Where the cord leaves a hair straightener it is bent at every stroke. This part spreads that bend and anchors the cord. Sizes in mm, x measured outward from the body's rear face.
- Cord Ø5.5 with a PVC sheath.
- A rigid rotor, already moulded on the cord, sticks out of a Ø9 opening: neck Ø8.6 to x 1.6, then a disc Ø10.4 to x 2.6. The disc's outer face has two notches, 2.5 wide and 1.6 deep.
- The part turns with the rotor, which can slide 0.15 mm into the body, and must not rub on the body.
- A 30 N pull on the cord passes through it into the rotor.
- It is handled constantly, in dry rooms. 200,000 a year.

TPU is flexible, tough, and can fuse to the PVC sheath, so the guard is moulded over rotor and cord in one shot. It grips about 30 mm of sheath: 30 N over π × 5.5 × 30 = 520 mm² is only 0.06 MPa of shear. The bond itself must be proved by a pull test.

A 12.6 mm collar wraps the rotor's disc. The TPU between the disc and the body takes the pull, 30 N on 22.5 mm² (27 less 4.5 for the notches, which go right through the disc) or 1.3 MPa, and fills the notches so that both turn together. The collar stands 0.4 mm off the body, and a push on the cord, which slides the rotor in by 0.15 mm, leaves 0.25 mm. A collar only 0.2 mm off would be left with 0.05 mm. Mouldings vary by more than that, so it could rub.

Beyond it the guard tapers from 10 to 8.4 mm and ends 33 mm out. Fourteen slots, cut from alternate sides down to a 6.8 mm core, let it bend. Each spans less than half the circumference, so a continuous strip of TPU remains along both sides.

The part in FreeCAD (millimetres):

```python
"""Bend guard. Moulded over the rotor's tail and 30 mm of sheath, to which it fuses: the cord's anchorage and strain relief.

Here x = 0 is the body's rear face and x runs into the body, so the guard lies at negative x."""

import math

import FreeCAD as App
import Part
from FreeCAD import Vector

PLAY = 0.1
WEB = 1
CORD_D = 5.5
COLLAR_D = 12.6
COLLAR_L = 3.6
GUARD_D, GUARD_SLOT, GUARD_PITCH = 10, 1.8, 3.8
GUARD_L, GUARD_TIP_D, GUARD_CORE_D = 33, 8.4, 6.8
NECK_D, KEY_D = 8.6, 10.4

ORIGIN, X_AXIS = Vector(0, 0, 0), Vector(1, 0, 0)


def turned(*points, angle=360):
    """A solid about the cord's axis, from (x, diameter) pairs."""
    profile = [Vector(x, d / 2, 0) for x, d in points]
    face = Part.Face(Part.makePolygon(profile + profile[:1]))
    return face.revolve(ORIGIN, X_AXIS, angle)


def make_rotor_tail():
    """The end of the rotor that the guard is moulded over."""
    tail = WEB - COLLAR_L
    rotor = turned((tail, 0), (tail, KEY_D), (tail + WEB, KEY_D), (tail + WEB, NECK_D), (0, NECK_D), (0, 0))
    notches = Part.makeBox(1.6, 2.5, 2 * KEY_D, Vector(tail, -2.5 / 2, -KEY_D))
    return rotor.cut(notches)  # the guard fills these notches, and turns the rotor by them


face, neck, tip = -4 * PLAY, -4 * PLAY - COLLAR_L, -GUARD_L  # clear of the body when a push slides the rotor in by 0.15
guard = turned((face, CORD_D), (face, COLLAR_D), (neck + 0.5, COLLAR_D), (neck, COLLAR_D - 1), (neck, GUARD_D),
               (tip + 0.5, GUARD_TIP_D), (tip, GUARD_TIP_D - 1), (tip, CORD_D))
guard = guard.cut(make_rotor_tail())

r0, r1 = GUARD_CORE_D / 2, GUARD_D / 2 + 0.2
outer = (GUARD_SLOT + 0.2) / 2
inner = outer - (r1 - r0) / math.tan(math.radians(76))
slot = turned((-inner, 2 * r0), (inner, 2 * r0), (outer, 2 * r1), (-outer, 2 * r1), angle=168)
for i in range(14):  # slots on alternate sides
    guard = guard.cut(
        slot.rotated(ORIGIN, X_AXIS, 186 + 180 * (i % 2))
        .translated(Vector(neck - GUARD_SLOT / 2 - i * GUARD_PITCH / 2, 0, 0))
    )

result = guard.removeSplitter()
Part.show(result)
```
